A guard for two limit switches and their leads on the side of a linear axis.

- Datum: the body's side face is y = 0, its T-slot z = 0, its middle x = 0.
- Switches: 6 mm thick, from z = -8 to 19, at x = ±171. Each is held by one M3 screw at z = 0, and must be adjustable with a 2.5 mm key while the guard is on.
- A steel flag on the carriage passes them at y = 7.3 to 8.8, coming down from above to z = 7.5.
- The carriage's wing passes above at z = 29.5.
- Leads leave downward at about x = -133 to a distributor under the body.
- Caps on the body's ends, x = ±290, carry the guard. Each has a 3 mm flange and a plug 14 mm long, 17.8 mm deep and 49.6 mm high, with an M3 thread in its top at x = ±280, y = 14.
- Dust and knocks only; 200 a year.

The flag sweeps about 370 mm along the axis, so the guard needs a lengthwise opening. A constant section with that opening suits an extrusion: 6063, 20 × 54 mm, with walls about 2 mm thick, cut to 574 mm to fit between the cap flanges.

The side toward the body is open. The upper flange starts only at y = 10.5, which leaves 1.7 mm beside the flag. Its top at z = 27 stays 2.5 mm under the wing.

Two slots, 4.5 mm wide, are milled through the outer wall at the height of the switch screws. They run from 20 to 234 mm each side of the middle, so a key reaches a switch anywhere in that range, and a 40 mm bridge between them keeps the wall whole. A 30 mm notch in the lower flange lets the leads out. Two M3 screws through the upper flange fix the duct to its caps.

The model, in CadQuery:

```python
"""Y sensor duct."""

import cadquery as cq

Y_LENGTH = 580  # bodies, between the end plates
CLEAR = {3: 3.4, 4: 4.5, 5: 5.5, 6: 6.6}
DIE_R = 0.5  # usual small corner of the extrusions
DUCT_W, DUCT_H, DUCT_GAP, DUCT_R = 20, 54, 10.5, 1.5
DUCT_SLOT, DUCT_SLOT_END = 4.5, 56  # a key reaches the switches through the slot
DUCT_T, DUCT_BRIDGE, DUCT_PLAY = 2, 40, 0.2
CAP_T = 3
PLUG_L = 14
DUCT_SCREW_Y = 14
PLUG_H = DUCT_H - 2 * (DUCT_T + DUCT_PLAY)
Y_DUCT_L = Y_LENGTH - 2 * CAP_T
DUCT_NOTCH = (30, 14)  # in its lower flange, for the switch leads
CHAIN_Y = 130
TRUNK_LANE = -3
DISTRIBUTOR_X = TRUNK_LANE - CHAIN_Y


def duct_section():
    """A channel open toward the body, about the T-slot's mouth; the short upper flange leaves a gap for the flag."""
    top, inner = DUCT_H / 2, DUCT_W - DUCT_T
    return [(DUCT_PLAY, -top), (DUCT_W, -top), (DUCT_W, top), (DUCT_GAP, top), (DUCT_GAP, PLUG_H / 2),
            (inner, PLUG_H / 2), (inner, DUCT_T - top), (DUCT_PLAY, DUCT_T - top)]


def duct_slots():
    """Centres of the two ends of each slot."""
    far = Y_DUCT_L / 2 + CAP_T - DUCT_SLOT_END - DUCT_SLOT / 2
    return [(s * (DUCT_BRIDGE + DUCT_SLOT) / 2, s * far) for s in (-1, 1)]


duct = (
    cq.Workplane("YZ")
    .polyline(duct_section())
    .close()
    .extrude(Y_DUCT_L / 2, both=True)
    .edges("|X and (not >Y)")
    .fillet(DIE_R)
    .edges("|X and >Y")
    .fillet(DUCT_R)
)

for a, b in duct_slots():
    slot = (
        cq.Workplane("XZ", origin=(0, DUCT_W, 0))
        .center((a + b) / 2, 0)
        .slot2D(abs(b - a) + DUCT_SLOT, DUCT_SLOT)
        .extrude(DUCT_T)
    )
    duct = duct.cut(slot)

screw_x = (Y_DUCT_L - PLUG_L) / 2
screws = (
    cq.Workplane("XY", origin=(0, 0, DUCT_H / 2))
    .pushPoints([(-screw_x, DUCT_SCREW_Y), (screw_x, DUCT_SCREW_Y)])
    .circle(CLEAR[3] / 2)
    .extrude(-2 * DUCT_T)
)
notch = cq.Workplane("XY", origin=(DISTRIBUTOR_X, 0, -DUCT_H / 2)).box(
    *DUCT_NOTCH, DUCT_T, centered=(True, False, False)
)

result = duct.cut(screws).cut(notch)
```
